A small camera housing on a sewer robot has a gear room in its side, and this cover closes it. Positions (x, z) are in mm from the camera's tilt axis, seen from outside the cover, with x to the right and z up.
- The housing's outline, which the cover matches: an arc of radius 17.5 about the axis, from -60° to 106°, then straight to (-54, 2.5), (-54, -20.5), (0, -20.5) and back to the arc. The two rear corners have a radius of 3.5.
- M2 threads at (-45, 2.5), (-17.5, 10.5), (4, 14.5), (15, 0), (5.5, -14), (-13, -18), (-44, -18).
- A flat 0.5 mm gasket lies between; the gears end 0.5 mm short of the cover.
- Gas inside stands 0.5 bar above the air; outside are up to 3 m of water, and knocks against pipe walls.
- 40 pieces a year.

Pressure asks little of this cover. Even over its whole outline, about 2,150 mm², 0.5 bar pushes with only 108 N, or 15 N a screw. Knocks and the screw heads set the thickness of the 6061 plate, which is milled and anodised: it is 4.5 mm thick. The inner face stays flat, because the gasket needs it and the gears already clear it.

The screw heads sit on 1.5 mm of metal, with their tops 1 mm below the face. They lie close to the edge: most have their middle 2.5 mm from it. A closed pocket 4.4 mm wide would leave a rim of 0.3 mm there, which would bend or break. So each pocket runs out through the edge as an open notch, which also lets silt wash out.

The outer edge has a 1.4 mm chamfer, which lets the cover slide off a pipe joint instead of catching on it. The screw heads reach to 0.6 mm from the edge. On a 3 mm plate they would stand 1.3 mm above the chamfer there, and a joint could catch on them; in the 4.5 mm plate they lie 0.2 mm below it. Outline, notches and holes are all cut from the outer side.

CAD program (FreeCAD, mm):

```python
"""Pod near cover. The camera's tilt axis lies at x = 368, z = 56.5; the inner face is on y = -38, and the outer side faces -y."""

import math
import FreeCAD as App
import Part
from FreeCAD import Vector

FAR = 100  # in y, well past the cover's outer face
ARM_TOP = 36
DRUM_X = 368
DRUM_Z = 56.5
POD_X = 314
POD_Y = 38
POD_EAR_R = 17.5
POD_COVER_T = 4.5  # sinks the screw heads below the chamfer
POD_COVER_EDGE = 1.4
CLEARANCE = {2: 2.4, 2.5: 2.9, 3: 3.4, 4: 4.5, 5: 5.5, 6: 6.6, 8: 9}
COUNTERBORE = {2: 4.4, 2.5: 5.2, 3: 6.2, 4: 7.8, 5: 9.5, 6: 11}


def polar(r, angle):
    return r * math.cos(math.radians(angle)), r * math.sin(math.radians(angle))


POD_COVER_HOLES = [(323, 59, 106), (350.5, 67, 106), (372, 71, 75), (383, 56.5, 0), (373.5, 42.5, -60), (355, 38.5, -90), (324, 38.5, -90)]
POD_COVER_GRIP = 1.5


def slot(a, b, r, y):
    """A slot's face in the plane at y, between the end centres a and b (x, z)."""
    start, end = Vector(a[0], y, a[1]), Vector(b[0], y, b[1])
    along = (end - start).normalize() * r
    aside = Vector(-along.z, 0, along.x)
    return Part.Face(Part.Wire([
        Part.Arc(end - aside, end + along, end + aside).toShape(),
        Part.LineSegment(end + aside, start + aside).toShape(),
        Part.Arc(start + aside, start - along, start - aside).toShape(),
        Part.LineSegment(start - aside, end - aside).toShape(),
    ]))


def pod_outline(y):
    lower, upper = polar(POD_EAR_R, -60), polar(POD_EAR_R, 106)
    ear_start = Vector(DRUM_X + lower[0], y, DRUM_Z + lower[1])
    ear_end = Vector(DRUM_X + upper[0], y, DRUM_Z + upper[1])
    ear = Part.Arc(ear_start, Vector(DRUM_X + POD_EAR_R, y, DRUM_Z), ear_end).toShape()
    rest = Part.makePolygon([ear_end, Vector(POD_X, y, 59), Vector(POD_X, y, ARM_TOP), Vector(DRUM_X, y, ARM_TOP), ear_start])
    return Part.Face(Part.Wire([ear] + rest.Edges))


side = -1
inner = side * POD_Y
outer = side * (POD_Y + POD_COVER_T)
seat = side * (POD_Y + POD_COVER_GRIP)

cover = pod_outline(inner).extrude(Vector(0, outer - inner, 0))
corners = [e for e in cover.Edges
           if abs(e.CenterOfMass.x - POD_X) < 0.01 and abs(e.CenterOfMass.y - (inner + outer) / 2) < 0.01]
cover = cover.makeFillet(3.5, corners)
rim = [e for e in cover.Edges if abs(e.CenterOfMass.y - outer) < 0.01]
cover = cover.makeChamfer(POD_COVER_EDGE, rim)

for x, z, angle in POD_COVER_HOLES:
    dx, dz = polar(5, angle)
    head = slot((x, z), (x + dx, z + dz), COUNTERBORE[2] / 2, seat)
    cover = cover.cut(head.extrude(Vector(0, side * FAR - seat, 0)))
    cover = cover.cut(Part.makeCylinder(CLEARANCE[2] / 2, POD_COVER_GRIP + 1, Vector(x, seat, z), Vector(0, -side, 0)))

result = cover
Part.show(result)
```
